A robot tool shows its state by colour, and people in front of it and above it must see the same light. Please design the piece that brings the light out through the housing's seam.

Measure from the outer front and top faces. The seam's opening is 3 mm wide through a 5 mm wall. It starts 89.6 mm below the top, runs up the front, round an outer corner of 20 mm radius, and ends 27.6 mm behind the front. Two 2 mm pins stand 1.5 mm up from one side of the opening, 3 mm behind the front, 24 and 84 mm below the top. On that same side, 2.4 mm beyond the opening, a board carries colour LEDs 7.5 to 10 mm in from the outer face. They shine across the opening, not outward. You have room up to 12 mm in from the outer face. The piece must close the opening against splashes. On the side without pins, a rubber strip along the middle of the wall stands 0.3 mm proud and presses on the piece, and a 2 mm rubber cord presses on each of its ends. 400 a year.

The light arrives across the seam and has to leave outward, so the piece must turn it by 90 degrees. I make an opal polycarbonate band 10 mm wide, which reaches over the LEDs. Its inner edge, on the side away from them, has a 2.5 mm bevel at 45 degrees that works as a mirror. Opal material spreads the separate LEDs into a line.

The band follows the front, the 20 mm corner and the top in one piece, so there is no joint to leak or show. It is milled from sheet, which suits a flat outline at this volume. I face it to 2.9 mm: the remaining 0.1 mm is for a bond that seals the pinned side, and the housing halves still close on each other. Your rubber strip and cords seal the other side and the ends.

Two flat-bottomed holes, 2.1 mm across and 1.7 mm deep, drop over the pins and leave 1.2 mm of material above them.

The model, in build123d:

```python
"""Light guide. Opal band in the seam. Its inner edge is a 45 degree mirror over the LEDs.

x runs rearward, and the housing's front face is x = -52.5. y runs up, and its top face is y = 140.
z = 0 is the side away from the LEDs; the pins enter from the other side, z = 2.9.
"""

from math import radians, tan
from typing import NamedTuple
from build123d import *

DOWN = (0, 0, -1)
HANGING = (Align.CENTER, Align.CENTER, Align.MAX)
PITCH = {2: 0.4, 2.5: 0.45, 3: 0.5, 4: 0.7, 6: 1, 13.5: 0.75, 19: 1}
DRILL_POINT, REAM_STOCK, REAM_RUNOUT = 140, 0.2, 0.8
RUN = 0.1
GAP = 0.1
HOUSING_FRONT = -52.5
HOUSING_REAR = 84.5
HOUSING_H = 140
FRONT_R = 20
REAR_R = 7
GUIDE_FROM_Z, GUIDE_T = 50.5, 3
GUIDE_TO_X, GUIDE_W, GUIDE_MIRROR, GUIDE_PINS = -25, 10, 2.5, [(-49.5, 56), (-49.5, 116)]
GUIDE_FACED = GUIDE_T - GAP  # room for its bond, so that the shells close on each other


def at_z(points, z):
    return [(x, y, z) for x, y in points]


class Holes(NamedTuple):
    """Like holes that start at their spots and run one way: drilled, reamed, tapped, or flat-bottomed."""
    kind: str
    d: float
    depth: float
    way: tuple
    spots: list
    blind: bool = False
    counterbore: tuple = ()
    countersink: float = 0

    @property
    def drill_d(self):
        return self.d - PITCH[self.d] if self.kind == "tap" else round(self.d - REAM_STOCK, 1) if self.kind == "ream" else self.d

    @property
    def drill_depth(self):
        return self.depth + (2 * PITCH[self.d] if self.kind == "tap" else REAM_RUNOUT if self.kind == "ream" else 0)


GUIDE_HOLES = {"pins": Holes("flat", 2 + RUN, 1.7, DOWN, at_z(GUIDE_PINS, GUIDE_FACED))}


def drill(table):
    """Cuts a table of holes into the part that is being built."""
    for holes in table.values():
        for spot in holes.spots:
            mouth = Plane(spot, z_dir=-Vector(holes.way))
            with Locations(mouth):
                Cylinder(holes.d / 2, holes.depth, align=HANGING, mode=Mode.SUBTRACT)
                if holes.counterbore:
                    Cylinder(holes.counterbore[0] / 2, holes.counterbore[1], align=HANGING, mode=Mode.SUBTRACT)
                if holes.countersink:
                    Cone(0, holes.countersink / 2, holes.countersink / 2, align=HANGING, mode=Mode.SUBTRACT)
            if holes.blind:
                r, floor = holes.drill_d / 2, -holes.drill_depth
                core = outline([(0, 0), (r, 0), (r, floor), (0, floor - r / tan(radians(DRILL_POINT / 2)))])
                revolve(mouth.location * Plane.XZ.location * core, Axis(spot, holes.way), mode=Mode.SUBTRACT)


def outline(corners):
    """A face through corners (u, v) or (u, v, radius)."""
    turn = sum(a[0] * b[1] - b[0] * a[1] for a, b in zip(corners, corners[1:] + corners[:1]))
    with BuildSketch(mode=Mode.PRIVATE) as face:
        Polygon(*[c[:2] for c in (corners if turn > 0 else corners[::-1])], align=None)
        for u, v, radius in (c for c in corners if len(c) > 2):
            fillet(face.vertices().sort_by_distance((u, v, 0))[0], radius)
    return face.sketch


def housing_outline(inset=0):
    front, rear, top = HOUSING_FRONT + inset, HOUSING_REAR - inset, HOUSING_H - inset
    rear_r = max(REAR_R - inset, 1)
    return outline([(front, inset, FRONT_R - inset), (rear, inset, rear_r), (rear, top, rear_r), (front, top, FRONT_R - inset)])


def band_outline(inset, width, from_z=GUIDE_FROM_Z, to_x=GUIDE_TO_X):
    """A band that runs up the housing's front and over its corner."""
    front, top = HOUSING_FRONT + inset, HOUSING_H - inset
    return outline([(front, from_z), (front + width, from_z), (front + width, top - width, FRONT_R - inset - width),
                    (to_x, top - width), (to_x, top), (front, top, FRONT_R - inset)])


with BuildPart() as guide:
    extrude(band_outline(0, GUIDE_W), GUIDE_FACED)
    inner = housing_outline(GUIDE_W).wire()
    chamfer([e for e in guide.edges() if inner.distance_to(e @ 0.5) < 0.01], GUIDE_MIRROR)
    drill(GUIDE_HOLES)

result = guide.part
```
